- Job: grip a hub bore by friction when two steel wedge rings, one from each side, are drawn together inside this ring.
- Hub: bore 65 H9 (65.00 to 65.07 mm). It bears up to 240 MPa and opens 0.13 mm under load.
- Wedge rings, measured from the common mid-plane: cones at 10 degrees to the axis, 63.4 mm across at 8.5 mm out, narrowing to 60.9 mm at 1.5 mm out. Each moves 0.5 to 0.8 mm inwards.
- Room: stay within 9.2 mm of the mid-plane each way. Fourteen 6 mm screws cross inside on a 52.5 mm circle.
- Load: 575 kN radially, spread all round, while passing 900 N m in both directions and 10 kN of thrust.
- Fitting: pushed in by hand, rear end first, through the front wedge ring, which tends to spread this one.
- Dry, dusty hall; lightly oiled. 3,000 a year.

The ring must open by up to 0.10 mm of play and 0.13 mm of hub stretch. Closed, it would need about 760 MPa of hoop stress for that, so it has one slit, 3.5 mm wide.

Two inside cones at 10 degrees match the wedges and meet in a 2 mm flat ridge, where the wall is 2.1 mm. At the edges it is 0.8 mm, with a small land left after chamfering. The outside is 64.97 mm, so it enters the smallest bore.

A lead-in of 2.5 mm at 8 degrees is flatter than the cones, so the hub's mouth closes the ring more strongly than the push spreads it. Of the 17 mm width, 14.2 mm bears: 575,000 / (π × 65 × 14.2) = 198 MPa, under the hub's 240.

Hardening after cutting would distort so thin a wall. I turn it from tempered 42CrMo4 tube, outside and cones in one chucking, and saw the slit last.

CAD program (build123d, mm):

```python
"""Outer ring."""

from math import radians, tan
from build123d import *

SHAFT_D = 40  # locking ring 40 x 65, of which this is the outer part: a plain shaft 40 h9 goes through the middle of the whole
HUB_BORE = 65  # locking ring 40 x 65: the outside goes into a hub bore 65 H9
HUB_PLAY = 0.03
RING_WIDTH = 17
EDGE_WALL = 0.8  # before the play comes off
EDGE_BREAK = 0.3
RIDGE_WIDTH = 2
CONE_ANGLE = 10  # a side: releases itself, and leaves 0.8 of wall beside the holes in the wedge rings
LEAD_IN, LEAD_IN_ANGLE = 2.5, 8  # at the outer ring's rear; flatter than the cones, so a push can't jam it in the hub
OUTER_SLIT = 3.5
SLOPE = tan(radians(CONE_ANGLE))
OUTSIDE_R = (HUB_BORE - HUB_PLAY) / 2
LEAD_IN_DROP = LEAD_IN * tan(radians(LEAD_IN_ANGLE))
SCREW_R = (SHAFT_D + HUB_BORE) / 4
EDGE_HALF = (HUB_BORE - SHAFT_D) / 4 - EDGE_WALL
RIDGE_HALF = EDGE_HALF - SLOPE * (RING_WIDTH - RIDGE_WIDTH) / 2
seat_r = OUTSIDE_R
side = 1
slit = OUTER_SLIT
rear_length = LEAD_IN
rear_drop = LEAD_IN_DROP

edge_r, ridge_r, end = SCREW_R + side * EDGE_HALF, SCREW_R + side * RIDGE_HALF, RING_WIDTH / 2
with BuildPart() as ring:
    with BuildSketch(Plane.XZ):
        with BuildLine():
            Polyline((seat_r, rear_length - end), (seat_r - side * rear_drop, -end), (edge_r, -end),
                     (ridge_r, -RIDGE_WIDTH / 2), (ridge_r, RIDGE_WIDTH / 2), (edge_r, end),
                     (seat_r - side * EDGE_BREAK, end), (seat_r, end - EDGE_BREAK), close=True)
        make_face()
    revolve(axis=Axis.Z)
    with Locations((seat_r, 0)):
        Box(seat_r, slit, RING_WIDTH, mode=Mode.SUBTRACT)

result = ring.part
```
